Cows squeeze past the rear end of a tubular fence many times a day. Cover that end with something kind to their flanks.

Coordinates start at the rear upright's axis and at the floor.
- Rear upright and the rails at 555 and 1464 mm: one 42.4 mm tube, its corners bent to a 90 mm axis radius.
- The cover lies against 33.7 mm bars, so its back is 16.85 mm from the fence's middle plane. It must fit inside the frame's tube.
- Keep 20 mm away from the rear upright's axis, for a pipe clamp.
- M10 bolts at 40 and 392.5 mm along, at heights of 702 and 1317 mm.
- Urine, dung and pressure washing.
- 150 a year.

Rubber gives under a flank, has no hard edge and doesn't mind urine. An 8 mm sheet is cut flat by laser. At 150 a year with one simple outline, no mould is needed.

The sheet measures 394 × 840 mm. It runs from 21 to 415 mm along the fence, clear of the clamp, and from 590 to 1430 mm in height, about 13 mm clear of each rail.

The corners have a 35 mm radius because the frame's bends come close: a square corner would lie on the bent tube, while the rounded one clears it by about 2 mm in the plane of the sheet's back.

Four 11 mm holes take the bolts. They lie 19 mm or more from the edges, so that washers have rubber all round the hole to press on.

CAD program (CadQuery, mm):

```python
"""Mat.

y runs along the fence, with the rear upright's axis at y = -1245; z is the height above the floor.
x = 0 is the middle of the sheet's thickness, not the fence's middle plane.
"""

import cadquery as cq

CLEAR = {4: 4.5, 5: 5.5, 6: 6.6, 8: 9, 10: 11, 12: 13.5}
FENCE_REAR = -1245
BAR_PITCH = 205
REAR_BARS = [-BAR_PITCH * k for k in range(1, 6)]
TIES, TIE_HOLE_PITCH = (702, 1317), 70
END_TIE = REAR_BARS[-1] - FENCE_REAR
MAT_Y, MAT_Z, MAT_T, MAT_R = (-1224, -830), (590, 1430), 8, 35
MAT_BOLTS = [(y, z) for y in (FENCE_REAR + END_TIE / 2 - TIE_HOLE_PITCH, REAR_BARS[-1] + BAR_PITCH / 2 + TIE_HOLE_PITCH) for z in TIES]

plate = (
    cq.Workplane("YZ", origin=(0, sum(MAT_Y) / 2, sum(MAT_Z) / 2))
    .rect(MAT_Y[1] - MAT_Y[0], MAT_Z[1] - MAT_Z[0])
    .extrude(MAT_T / 2, both=True)
    .edges("|X")
    .fillet(MAT_R)
    .copyWorkplane(cq.Workplane("YZ", origin=(MAT_T / 2, 0, 0)))
    .pushPoints(MAT_BOLTS)
    .hole(CLEAR[10])
)

result = plate
```
